Gripping pads are located on each finger by two pins. A full round pin takes one hole; yours takes the other and must only stop the pad from turning about the first.

The pad's holes are 10 mm across and 38 mm apart, and their spacing varies a little from pad to pad. Your pin stands in a reamed 6 mm hole through a 16 mm aluminium finger, whose edge has a 0.5 mm chamfer. The pad lies flat on the finger and gives 10 mm of hole depth.

Operators push pads on by hand, often without a clear view. With the heaviest workpiece and the jolt at the end of a stroke, the pin takes about 57 N sideways. Pads are changed often, so it must resist wear. Forty a year.

A second full pin would fight the first whenever the hole spacing differs. This one is relieved on four sides to a diamond. Along the line between the pins it is 8 mm wide. Across that line two lands, each 3 mm wide, keep the 9.98 mm diameter and stop the pad from turning. In a 10 mm hole they let the spacing differ by about 0.03 mm each way, where a full pin allows 0.01 mm.

Frequent changes call for a hard surface, so it is turned from tool steel O1, hardened and ground. The head is 10 mm high. Its last 3 mm taper to 8.4 mm, so the pad finds it by feel.

The shank is 6.02 mm, pressed 10 mm deep, with a tapered start. A 0.5 mm fillet under the head lowers the stress there and fits into the hole's chamfer. With 57 N at the very tip, the shank's stress is 57 × 10 / (π × 6³ / 32) = 27 MPa.

The model, in CadQuery:

```python
"""Diamond pin."""

import math
import cadquery as cq

PIN_D, PIN_H, PIN_TAPER, PIN_TIP_D, PIN_SHANK_D, DIAMOND_W, DIAMOND_LAND = 10, 10, 3, 8.4, 6, 8, 3
PIN_SHANK_L, PIN_FILLET = 10, 0.5


def turned(outside):
    """A solid turned about z, from its outside contour of (diameter, z)."""
    points = [(0, outside[0][1])] + [(d / 2, z) for d, z in outside] + [(0, outside[-1][1])]
    return cq.Workplane("XZ").polyline(points).close().revolve(360, (0, 0, 0), (0, 1, 0))


PIN_SHANK = PIN_SHANK_D + 0.02
LOCATING_PIN = [(PIN_SHANK - 1, -PIN_SHANK_L), (PIN_SHANK, 1 - PIN_SHANK_L), (PIN_SHANK, 0), (PIN_D - 0.02, 0), (PIN_D - 0.02, PIN_H - PIN_TAPER), (PIN_TIP_D, PIN_H)]
DIAMOND_RISE = math.sqrt(PIN_D ** 2 - DIAMOND_LAND ** 2) / 2
DIAMOND_TIP = DIAMOND_RISE * DIAMOND_W / (DIAMOND_W - DIAMOND_LAND)
DIAMOND = [(DIAMOND_W / 2, 0), (0, DIAMOND_TIP), (-DIAMOND_W / 2, 0), (0, -DIAMOND_TIP)]


def make_round_pin():
    return (
        turned(LOCATING_PIN)
        .edges("%CIRCLE")
        .filter(lambda e: abs(e.Center().z) < 0.01)
        .edges(cq.selectors.RadiusNthSelector(0))
        .fillet(PIN_FILLET)
    )


surround = cq.Workplane("XY").circle(PIN_D).polyline(DIAMOND).close().extrude(PIN_H)

result = make_round_pin().cut(surround)
```
